The left post of a roller door needs a removable front, 2150 high, that closes the curtain's guide and comes off when brushes are changed. From the post's passage-side corner at the floor, with x away from the passage and y out from the wall, the post's flank has its outer face at x = 98.5, ends at y = 71 and has screw holes at y = 61, 150, 750, 1350 and 2000 up; the curtain runs at y = 38, its beam's guide head fills y = 3 to 73 at x = 8 to 32, and a brush clips on a 1.5 thick edge at x = 0, y = 54. An entry guide is screwed on at x = 0, y = 62, 2120 and 2140 up, a light sensor at x = 59, 201.5 and 238.5 up, a push on the curtain brings 60 N, isopropanol is used, and 240 are needed a year.

The cover has to guide, carry a brush and come off from the front, so it is one open channel, laser-cut and folded. Stainless 304 stands the isopropanol bare, and the brush's clip sets the sheet at 1.5.

- The front stands at y = 76. Its inner face, at 74.5, leaves the guide head 1.5 of play.
- On the passage side a return of 22 brings the edge back to y = 54, where the brush clips on. It also hooks in front of the guide head, so a push cannot draw the head out.
- On the far side a lap of 26 goes outside the post's flank and covers 21 of it. Four 4.5 holes at y = 61 lie near the middle of that overlap, and apart from the sensor's own two these screws are all that has to be undone.

The entry guide gets two 4.5 holes in the return. The sensor gets two 3.3 holes, in which tapping screws cut their own thread. The bends have an inside radius of 3.

CAD program (OpenSCAD, mm):

```openscad
// Left post cover. The origin is the post's passage-side corner at the floor, but x runs toward the passage
// and y toward the wall, so the brief's x and y are negative here.

$fn = 96;

THICK_SHEET = 1.5;
POST_W = 100;
POST_D = 76;
POST_H = 2150;
POST_RETURN = 22;
POST_LAP = 26;
POST_BEND = 3;
POST_SCREW_Z = [150, 750, 1350, 2000];
POST_SCREW_Y = 15 - POST_D;
BRUSH_L = 2110;
FUNNEL_SCREWS = [[24, 10], [24, 30]];
EYE_X = 46;
EYE_Z = 220;
EYE_HOLES = [[13, -18.5], [13, 18.5]];
CLEAR_4 = 4.5;
PILOT_4_2 = 3.3;  // for tapping screws

function arc(centre, r, from, to, steps = $fn / 4) =
    [for (i = [0 : steps])
        let (a = from + (to - from) * i / steps)
        centre + r * [cos(a), sin(a)]];

// The section of bent sheet, with the lap on the left and the return on the right.
module folded() {
    outer = POST_BEND + THICK_SHEET;
    left = [outer - POST_W, outer - POST_D];
    right = [-outer, outer - POST_D];
    polygon(concat(
        [[-POST_W, POST_LAP - POST_D]],
        arc(left, outer, 180, 270),
        arc(right, outer, 270, 360),
        [[0, POST_RETURN - POST_D], [-THICK_SHEET, POST_RETURN - POST_D]],
        arc(right, POST_BEND, 360, 270),
        arc(left, POST_BEND, 270, 180),
        [[THICK_SHEET - POST_W, POST_LAP - POST_D]]
    ));
}

// A hole that reaches so far to both sides of its place.
module hole(d, reach = 4) {
    cylinder(d = d, h = 2 * reach, center = true);
}

module post_cover_holes() {
    for (z = POST_SCREW_Z)
        translate([-POST_W, POST_SCREW_Y, z])
            rotate([0, 90, 0]) hole(CLEAR_4);

    // Funnel screws, on the return
    for (p = FUNNEL_SCREWS)
        translate([0, -p[0] - POST_D / 2, BRUSH_L + p[1]])
            rotate([0, 90, 0]) hole(CLEAR_4);

    for (p = EYE_HOLES)
        translate([-(EYE_X + p[0]), -POST_D, EYE_Z + p[1]])
            rotate([90, 0, 0]) hole(PILOT_4_2);
}

difference() {
    linear_extrude(height = POST_H) folded();
    post_cover_holes();
}
```
